A camera cradle tilts 58° up and down in a yoke, in the dry hull of an underwater vehicle. This part passes the drive to the cradle and turns the angle sensor.

Measure outward from the outer face of the cradle's port cheek, and from the tilt axis.
- The cheek is 3 mm thick, with M2 threads 11 mm fore and aft of the axis.
- A 5 mm pivot shoulder passes through the part to the cheek.
- Two pinions, 20 teeth of module 0.5, stand 25 mm above and below the axis: motor below, sensor above. Their teeth lie from 4 to 7 mm out. Their 8 mm hubs reach in to 0.5 mm from the cheek.
- The yoke's inner face is 8 mm out.
- The motor gives up to 0.15 N m at the pinion.

Need: 12 a year, one in each vehicle.

The centre distance of 25 mm calls for 80 teeth of module 0.5, a 4:1 step. At full motor torque the cradle gets 0.60 N m, and the teeth carry 0.60 / 0.020 = 30 N. A 3 mm face keeps that near 46 MPa, so hobbed 6061 with hard anodising will do.

The wheel stays whole: with pinions above and below and 58° of swing each way, 232° of its rim is in use.

A 4 mm hub holds the teeth out in line with the pinions and leaves 1 mm to the yoke. The hub is 30 mm across. That gives the wheel a broad seat on the cheek and stays 6 mm clear of the pinions' hubs.

Two countersunk M2 screws go right through wheel and hub into the cheek. At 22 mm apart they see 0.60 / 0.022 = 27 N each. The reamed 5 mm bore centres the wheel on the pivot. It must be plugged in the anodising: a hard coat of 25 µm would narrow it by about 25 µm, and the pivot's 4.99 mm shoulder may have only 10 µm to spare.

The model, in build123d:

```python
"""Tilt wheel. z = 0 is the inner face of the teeth, 4 mm out from the cheek.

In the vehicle z points outboard and x aft; PORT and UP only name the program's own x and z.
"""

import math
from dataclasses import dataclass
from build123d import *

PORT = Vector(1, 0, 0)
UP = Vector(0, 0, 1)
SIDES = (1, -1)  # aft and forward of the tilt axis
MODULE = 0.5
TILT_TEETH = 80
FACE = 3
BACKLASH = 0.07
PIVOT_BEARING = (5, 13, 4)
TILT_HUB = 4
WHEEL_SCREW_Y = 11
UNF_7_16 = (11.11, 1.27)
UNF_3_4 = (19.05, 1.588)
CLEARANCE = {2: 2.2, 2.5: 2.7, 3: 3.4, 4: 4.5, 5: 5.5, 6: 6.6, 8: 8.2, UNF_7_16: 11.3, UNF_3_4: 19.5}


def polar(r, angle):
    return r * math.cos(math.radians(angle)), r * math.sin(math.radians(angle))


def at(origin, z=UP, x=None):
    """A place whose z axis points the given way."""
    return Plane(origin=origin, x_dir=x, z_dir=z).location


def around(count, start=0):
    return [start + 360 * k / count for k in range(count)]


def on_face(z, points, looking=1):
    return [at((x, y, z), UP * looking, PORT) for x, y in points]


@dataclass(frozen=True)
class Drill:
    """A kind of hole, going down from its place: d to the depth deep, tapped to the depth thread."""
    d: float
    deep: float
    tap: float = 0
    pitch: float = 0
    thread: float = 0
    sink: float = 0
    flat: bool = False
    ream: bool = False


def clearance(d, wall, sunk=False):
    return Drill(CLEARANCE[d], wall + 1, sink=2.24 * d if sunk else 0)


def drill(features):
    """Cuts each kind of hole at its places."""
    for kind, places in features:
        r, mouth = kind.d / 2, (kind.tap or kind.d) / 2
        top = [(kind.sink / 2 + 0.5, 0.5), (mouth, mouth - kind.sink / 2)] if kind.sink else [(mouth, 0.5)]
        thread = [(mouth, -kind.thread), (r, -kind.thread)] if kind.tap else []
        outline = [(0, 0.5), *top, *thread, (r, -kind.deep), (0, -kind.deep - (0 if kind.flat else 0.6 * r))]
        tool = Solid.revolve(Face(Wire.make_polygon([(x, 0, z) for x, z in outline])), 360, Axis.Z)
        add([tool.moved(place) for place in places], mode=Mode.SUBTRACT)


def section(*corners):
    """Half of a turned piece, as (r, z), (r, z, "C", chamfer) or (r, z, "R", radius)."""
    with BuildSketch(Plane.XZ) as half:
        Polygon(*[corner[:2] for corner in corners], align=None)
        for r, z, how, size in (corner for corner in corners if len(corner) == 4):
            (chamfer if how == "C" else fillet)(half.vertices().sort_by_distance((r, z, 0))[0], size)
    return half.sketch


def disc(d, z0, z1, bore=0, mode=Mode.ADD):
    revolve(section((bore / 2, z0), (d / 2, z0), (d / 2, z1), (bore / 2, z1)), Axis.Z, mode=mode)


def involute(teeth):
    """A spur gear with a tooth on +x."""
    pitch = MODULE * teeth / 2
    base, root, tip = pitch * math.cos(math.radians(20)), pitch - 1.25 * MODULE, pitch + MODULE
    roll = lambda r: math.sqrt((r / base) ** 2 - 1) - math.acos(base / r)
    half = lambda r: 90 / teeth + math.degrees(roll(pitch) - roll(max(r, base)) - BACKLASH / 2 / pitch)
    flank, edges = (max(base, root), pitch, tip), []
    for a in around(teeth):
        for side in (-1, 1):
            edges.append(Edge.make_three_point_arc(*(polar(r, a + side * half(r)) for r in flank)))
            if base > root:
                edges.append(Edge.make_line(*(polar(r, a + side * half(r)) for r in (root, base))))
        edges.append(Edge.make_three_point_arc(*(polar(tip, a + k * half(tip)) for k in (-1, 0, 1))))
        edges.append(Edge.make_three_point_arc(*(polar(root, a + turn) for turn in (half(root), 180 / teeth, 360 / teeth - half(root)))))
    return Face(Wire(edges))


TILT_HUB_D = 30
TILT_WHEEL_BORE = [(Drill(PIVOT_BEARING[0], FACE + TILT_HUB + 2, ream=True), on_face(FACE, [(0, 0)]))]
TILT_WHEEL_SCREWS = on_face(FACE, [(side * WHEEL_SCREW_Y, 0) for side in SIDES])
TILT_WHEEL_HOLES = [(clearance(2, FACE + TILT_HUB, sunk=True), TILT_WHEEL_SCREWS)]

with BuildPart() as wheel:
    extrude(involute(TILT_TEETH), FACE, dir=UP)
    disc(TILT_HUB_D, -TILT_HUB, 0)
    drill(TILT_WHEEL_BORE + TILT_WHEEL_HOLES)

result = wheel.part
```
